- Keeps splashes and dust out of a Micro-B charging socket in the side of a handheld case. It must open with a fingernail and stay attached.
- Datum, mm: centre of the recess floor; x along the case, y outwards. The case splits at mid-height.
- Recess: 15.05 x 6.85, corners 1.2. The case's surface is 2.25 above its floor.
- Socket: centred at x −1.4, standing about 1.1 above the floor.
- Slot at x 6 through the floor, 1.3 long by 2.5 high; the wall there is 1.1 thick. Inside, a circuit board lies 1.3 below mid-height.
- Nail notch in the case: 5.8 high, floor at y 1.45, reaching x −10.2 at its floor.
- Nothing may stand above y 2.7.
- It must draw out 6 mm before swinging aside. 30,000 a year.

It must seal, bend and pull through a slot, so it is one silicone compression moulding.

The body is 15.2 x 7 mm. A band near its base stands 0.2 mm proud, and the recess squeezes it by nearly 0.3 mm a side; that both seals and holds the cover shut. A pocket 8.8 x 3.8 mm and 1.45 mm deep clears the socket's mouth.

The tether is 1 mm by 2.2 mm, which slides in the slot and passes over the board. Its free length is 7.1 mm: 1.1 mm for the wall and 6 mm of pull. Then a head 3.6 mm wide stops on the inside. The head cannot pass the slot, so the tether is laid in before the case closes.

A tab reaches 1.6 mm past the body into the notch, bevelled underneath for the nail. The top stands at y 2.6.

The part in CadQuery (millimetres):

```python
"""USB cover, in the case's axes: the centre of the recess floor is at (80.6, -16.4, 0), and outwards is -y."""

import cadquery as cq

COVER_X, COVER_H, COVER_Y, COVER_TAB = (73, 88.2), 7, -19, 1.6
RECESS_Y = -16.4
USB_X = 79.2
NAIL_Y = -17.85
COVER_BAND, COVER_POCKET = (0.2, 1.2), (8.8, 1.45, 3.8)
TETHER_X, TETHER, TETHER_HEAD, TETHER_WALL, COVER_PULL = 86.6, (1, 2.2), (3.6, 1.5), 1.1, 6

(x0, x1), (proud, width), tip = COVER_X, COVER_BAND, COVER_X[0] - COVER_TAB

cover = (
    cq.Workplane("XZ", origin=((x0 + x1) / 2, RECESS_Y, 0))
    .rect(x1 - x0, COVER_H)
    .extrude(RECESS_Y - COVER_Y)
    .edges("|Y")
    .fillet(1.2)
    .faces("<Y")
    .edges()
    .chamfer(0.2)
)

# the tab, bevelled underneath for a fingernail
tab = (
    cq.Workplane("XZ", origin=(0, NAIL_Y, 0))
    .polyline([(x0 + 0.5, -2.8), (x0 + 0.5, 2.8), (x0, 2.8), (tip, 1.6), (tip, -1.6), (x0, -2.8)])
    .close()
    .extrude(NAIL_Y - COVER_Y)
    .edges("|Z")
    .edges("<X")
    .edges(">Y")
    .chamfer(0.55)
)

# seals in the recess and holds the cover shut
band = (
    cq.Workplane("XZ", origin=((x0 + x1) / 2, RECESS_Y, 0))
    .rect(x1 - x0 + 2 * proud, COVER_H + 2 * proud)
    .extrude(width)
    .edges("|Y")
    .fillet(1.2 + proud)
    .faces("|Y")
    .edges()
    .chamfer(proud + 0.05)
)

# room for the socket's mouth
pocket = (
    cq.Workplane("XZ", origin=(USB_X, RECESS_Y, 0))
    .rect(COVER_POCKET[0], COVER_POCKET[2])
    .extrude(COVER_POCKET[1])
)

# the tether runs out through its slot until the head meets the wall, then bends aside
tether = cq.Workplane("XY", origin=(TETHER_X, RECESS_Y, 0)).box(
    TETHER[0], TETHER_WALL + COVER_PULL, TETHER[1], centered=(True, False, True)
)
head = (
    cq.Workplane("XY", origin=(TETHER_X, RECESS_Y + TETHER_WALL + COVER_PULL, 0))
    .box(*TETHER_HEAD, TETHER[1], centered=(True, False, True))
    .edges("|Z")
    .fillet(0.4)
)

result = cover.union(tab).union(band).cut(pocket).union(tether.union(head))
```
